Two of these hold the foot of a hydraulic ram on a lift table's cross beam. Datum is the ram's foot pin, 25 mm in diameter.

The beam is a rectangular steel tube, 100 mm deep along the thrust and 60 mm high, with 8 mm walls and 12 mm corner radii. Its front face stands 32 mm behind the pin, and its mid-height is 13 mm above it. The ram's foot needs 42 mm clear between the two lugs. From 25 mm in front of the pin, along its own axis, the ram is 73 mm wide and overlaps both lugs, so they must end short of that.

A keeper plate stops the pin from turning. Its M8 bolt sits 33 mm from the pin, 110 degrees round from the forward direction, toward the top.

At relief pressure the ram pushes back with 35.3 kN, shared by the pair, at 13 to 22 degrees below the square to the beam's face. A full load comes close to that on every lift. 2000 a year, for indoor use.

Each lug takes 17.7 kN. In 12 mm S355 plate the 25 mm hole bears 17,700 / (25 x 12) = 59 N/mm², and a 24 mm radius leaves 11.5 mm of steel round it and clears the ram's shoulder by 1 mm.

The beam is the weak partner. A lug on the middle of its front face would push that 8 mm wall in. So the lug spans the full 60 mm height and hooks 4 mm round both rounded corners. The thrust then enters the beam's 100 mm deep walls edge on, nearly all of it through the lower one: its line meets the front face 7 to 13 mm below the pin, and that wall's middle lies 13 mm below. Even with no spread along the beam, that is at most 16,400 / (12 x 8) = 171 N/mm², under half the yield of S355, which the beam is made of too.

That curved seat costs nothing extra when the outline is laser-cut. The pin hole is cut 3 mm under size, then bored and reamed in line with its partner after welding, since the weld would otherwise pull the two out of line. The keeper's M8 hole is tapped in the plate, with 8 mm of steel above it.

The model, in build123d:

```python
"""Foot lug. The origin is the pin. It reaches round the beam's corners, so that the ram's thrust goes edge on into the beam's deep walls, mostly the lower one."""

import math
from build123d import *

SIDES = (-1, 1)
FOOT_BEAM_H, FOOT_BEAM_R, FOOT_BEAM_AT = 60, 12, (-485, 5)
FOOT_BEAM_W = 100
FOOT_LUG_SADDLE, FOOT_FLAG_TURN = 4, 110
LUG_T = 12
FOOT_LUG_R = 24
FOOT_PIN = (-403, -8)
CYLINDER_PIN_D = 25
FLAG_REACH = 33


def swung(along, above, angle):
    """x and z of a place on a frame that rises toward +x at that angle."""
    c, s = math.cos(math.radians(angle)), math.sin(math.radians(angle))
    return along * c - above * s, along * s + above * c


def tangent(centre, radius, point, hand):
    """Where a line from the point touches the circle; hand 1 lies anticlockwise of the point."""
    a = math.atan2(point[1] - centre[1], point[0] - centre[0]) + hand * math.acos(radius / math.dist(centre, point))
    return centre[0] + radius * math.cos(a), centre[1] + radius * math.sin(a)


x, z = FOOT_BEAM_AT[0] - FOOT_PIN[0], FOOT_BEAM_AT[1] - FOOT_PIN[1]
tips = [(x + FOOT_BEAM_W / 2 - FOOT_LUG_SADDLE, z + s * FOOT_BEAM_H / 2) for s in SIDES]
crest = (0, tips[1][1])
with BuildPart() as lug:
    with BuildSketch(Plane.XZ):
        with BuildLine():
            below, above = tangent((0, 0), FOOT_LUG_R, tips[0], 1), tangent((0, 0), FOOT_LUG_R, crest, -1)
            Polyline(above, crest, *tips[::-1], below)
            ThreePointArc(below, (FOOT_LUG_R, 0), above)
        make_face()
        with Locations((x, z)):
            RectangleRounded(FOOT_BEAM_W, FOOT_BEAM_H, FOOT_BEAM_R, mode=Mode.SUBTRACT)
        Circle(CYLINDER_PIN_D / 2, mode=Mode.SUBTRACT)
        with Locations(swung(FLAG_REACH, 0, FOOT_FLAG_TURN)):
            Circle(8 / 2, mode=Mode.SUBTRACT)  # M8
    extrude(amount=LUG_T / 2, both=True)

result = lug.part
```
